- Pivot seat for the links that hold a hanging mower deck fore and aft. Each link has one seat in a chassis plate and one in the deck's lip; 120 a year.
- Datum: the plate face toward the link. The chassis plate is 4 mm thick, the deck's lip 2.5 mm; holes can be cut to suit.
- The two faces stand 19.5 mm apart. The 8 mm link runs midway between them, with 1.25 mm free on each side for a bush flange.
- Bush: 8 mm bore, 10 mm outside, 9.5 mm long including a flange 15 mm across and 1 mm thick. It is pressed in from the link's side.
- Load: 900 N across the pivot if the deck strikes a stump.
- The seat must stand square to its plate. Wet grass and dust.

Neither plate is thick enough to hold an 8.5 mm bush, so the seat is a small turned boss. The space sets its height: 19.5 mm less the link and two gaps leaves 4.5 mm on each side.

Behind that head, a 16 mm spigot 3.5 mm long drops into the plate. It centres the boss, and the 22 mm shoulder holds it square while it is welded. The spigot stays 0.5 mm below the far face of the chassis plate and stands 1 mm proud of the deck's lip, so one boss fits both.

The bore is 10 mm through the full 8 mm. At 900 N the bush sees 900 / (8 × 8) = 14 MPa on average. The link pulls 4 + 1.25 + 4 = 9.25 mm from the bush's middle, though, and if the bush alone resists that tilt of 8.3 N m, its ends see 6 × 8325 / (8 × 8²) = 98 MPa more, 112 MPa in all. A steel bush lined with bronze and PTFE bears about 250 MPa at rest, so it holds. The 22 mm head also supports the whole bush flange.

S235 bar welds well to both plates. The heat can pull the bore, so it is turned to 9.8 mm first and reamed to 10 H7 after welding, before the bush goes in. Bore and face are masked when chassis and deck are powder-coated.

The model, in build123d:

```python
"""Link boss. Welded into a side plate or the deck's lip, it holds a drag link's bush.

Its face toward the link lies on z = 0 and z runs into the plate; the plate's face, the brief's datum, lies at z = 4.5.
"""

from build123d import *

FRAME_X, SIDE_T = 366, 4  # outer face of the side plates
INNER_X = FRAME_X - SIDE_T
PLATE_T = 8  # thickness of the link, and the boss's length in all
DECK_X = 342.5
LINK_GAP = 1.25
LINK_BOSS_D, LINK_SPIGOT, LINK_BOSS_L = 22, 16, (INNER_X - DECK_X - PLATE_T) / 2 - LINK_GAP
PIVOT_OD = 10  # housing bore


def rounded_outline(points):
    """A closed outline through (x, y) or (x, y, corner radius)."""
    with BuildSketch() as outline:
        Polygon(*[p[:2] for p in points], align=None)
        for x, y, radius in (p for p in points if len(p) == 3):
            fillet(outline.vertices().sort_by_distance((x, y, 0))[0], radius)
    face = outline.sketch.face()
    return face if face.normal_at().Z > 0 else -face


def turned(profile):
    """Revolves (radius, z) or (radius, z, corner radius) about z."""
    revolve(Plane.XZ * rounded_outline(profile), axis=Axis.Z)


LINK_BOSS = [
    (PIVOT_OD / 2 + 0.5, 0), (LINK_BOSS_D / 2 - 0.5, 0), (LINK_BOSS_D / 2, 0.5), (LINK_BOSS_D / 2, LINK_BOSS_L), (LINK_SPIGOT / 2, LINK_BOSS_L),
    (LINK_SPIGOT / 2, PLATE_T - 0.5), (LINK_SPIGOT / 2 - 0.5, PLATE_T), (PIVOT_OD / 2, PLATE_T), (PIVOT_OD / 2, 0.5),
]
profile = LINK_BOSS

with BuildPart() as part:
    turned(profile)

result = part.part
```
